- Opens a costume handcuff by pushing aside a prong on its pawl within a quarter turn. Two a set, 400,000 a year.
- Datum: top of the collar on which the key stands, on the key's axis.
- Post: 2.8 mm thick, 3.8 mm high, on a collar 4.4 mm wide.
- Front plate: from 4.4 to 5.6 mm above the datum. Keyhole 7 mm, with a notch 2.7 mm wide that reaches 6 mm from the axis.
- Prong: the key meets its corner 3.6 mm out from the axis, over the whole height below the plate.
- Other parts on the plate rise to 7.5 mm above the datum; the grip must clear them.
- Key ring: 0.8 mm wire, 16 mm mean diameter.
- Load: 0.5 N m against a blocked pawl.
- It should look old-fashioned and ornate; bright, handled, sweat.

An ornate shape in this number points to die-cast zinc, chromed. The key parts in the plane of its head, and a slide cores the barrel.

The bore is 3.1 mm at the mouth and 4.5 deep, with 1 degree of draft for the core, so it still clears the post's tip by 0.17 mm. Round it the 5.1 mm barrel has a 1 mm wall.

The bit is 2.8 mm long, so it turns 1.6 mm below the front plate. It reaches 5 mm from the axis, past the prong's corner, and is 2 mm thick, which leaves 0.35 mm a side in the notch. Loaded at its very tip, it sees 100 N × 2.45 / 1.87 = 131 MPa at the root, within what zinc bears.

The grip starts well above the plate: a fluted stem, a bar, two beads and three loops with 3.2 mm holes, any of which takes the ring. The flutes keep away from the parting line, where they would lock in the die. The key is 34.5 mm long.

The model, in CadQuery:

```python
"""Key, lying along x: its mouth, at x = 0, stands on the brief's datum, and +x is up, toward the grip."""

import cadquery as cq

DRAFT, CAST_R = 2, 0.4  # of the die castings
CROWN = 0.1
BARREL_D, BARREL_LONG, BARREL_BLEND, BORE = 5.1, 11.5, 12, 3.1
BORE_DEEP = 4.5
BIT_LONG, BIT_REACH, BIT_THICK = 2.8, 5, 2
BAND_AT, BAND_D, BAND_WIRE, STEM_D, STEM_TOP_D = 16, 4, 0.8, 3.5, 4.2
FLUTE_R, FLUTE_DEEP, FLUTE_STEP = 0.45, 0.2, 30
BAR_AT, BAR_LONG, BAR_WIDE, BAR_THICK, WEB_THICK = 20.1, 11.6, 1.2, 2, 1.2
LOOPS, LOOP_R, LOOP_WIRE = [(24, -4.6), (30.5, 0), (24, 4.6)], 2.8, 2.4
BEAD_AT, BEAD_OUT, BEAD_R, BEAD_DENT = 18.2, 5.4, 1.9, 0.8


def outline(corners):
    """A sketch from corners (x, y) or (x, y, radius)."""
    points = [c[:2] for c in corners]
    sketch = cq.Sketch().polygon(points + points[:1])
    for c in corners:
        if len(c) > 2:
            sketch = sketch.vertices(cq.NearestToPointSelector(c[:2])).fillet(c[2]).reset()
    return sketch


bit = (
    cq.Workplane("XY")
    .center(BIT_LONG / 2, -BIT_REACH / 2)
    .placeSketch(cq.Sketch().rect(BIT_LONG, BIT_REACH).vertices().fillet(CAST_R))
    .extrude(BIT_THICK / 2, both=True, taper=DRAFT)
)
bar = (
    cq.Workplane("XY")
    .center(BAR_AT, 0)
    .slot2D(BAR_LONG, BAR_WIDE, 90)
    .extrude(BAR_THICK / 2, both=True, taper=DRAFT)
)
web = (
    cq.Workplane("XY")
    .polyline([(BAR_AT, LOOPS[0][1]), *LOOPS, (BAR_AT, LOOPS[-1][1])])
    .close()
    .extrude(WEB_THICK / 2, both=True, taper=DRAFT)
    .cut(cq.Workplane("XY").pushPoints(LOOPS).circle(LOOP_R - LOOP_WIRE / 8).extrude(WEB_THICK, both=True))
)

key = (
    cq.Workplane("XZ")
    .placeSketch(outline([(0, 0), (0, BARREL_D / 2, 0.3), (BARREL_LONG, BARREL_D / 2, BARREL_BLEND),
                          (BAND_AT, STEM_D / 2), (BAR_AT, STEM_TOP_D / 2, CAST_R), (BAR_AT + 2 * CROWN, 0)]))
    .revolve(360, (0, 0, 0), (1, 0, 0))
)

# no flutes beside the parting line, where they would lock in the die
rise = cq.Vector(BAR_AT - BAND_AT, 0, (STEM_TOP_D - STEM_D) / 2)
flute = (
    cq.Workplane(cq.Plane(origin=(BAND_AT, 0, STEM_D / 2 + FLUTE_R - FLUTE_DEEP), normal=rise))
    .circle(FLUTE_R)
    .extrude(rise.Length + BAR_WIDE)
)
for side in (0, 180):
    for k in (-1, 0, 1):
        key = key.cut(flute.rotate((0, 0, 0), (1, 0, 0), side + k * FLUTE_STEP))

band = (
    cq.Workplane("XY")
    .moveTo(BAND_AT, (BAND_D - BAND_WIRE) / 2)
    .circle(BAND_WIRE / 2)
    .revolve(360, (0, 0, 0), (1, 0, 0))
)
key = key.union(band).union(bit).union(bar).union(web)

loop = cq.Workplane("XZ").moveTo(LOOP_R, 0).circle(LOOP_WIRE / 2).revolve(360, (0, 0, 0), (0, 1, 0))
for x, y in LOOPS:
    key = key.union(loop.translate((x, y, 0)))

bead = (
    cq.Workplane("XY")
    .sphere(BEAD_R)
    .cut(cq.Workplane("XY").pushPoints([(0, 0, -BEAD_R), (0, 0, BEAD_R)]).sphere(BEAD_DENT))
    .rotate((0, 0, 0), (0, 0, 1), 180)
)
for y in (-BEAD_OUT, BEAD_OUT):
    key = key.union(bead.translate((BEAD_AT, y, 0)))

# bore for the key post
key = key.cut(cq.Workplane("YZ").circle(BORE / 2).extrude(BORE_DEEP, taper=DRAFT / 2))

result = key
```
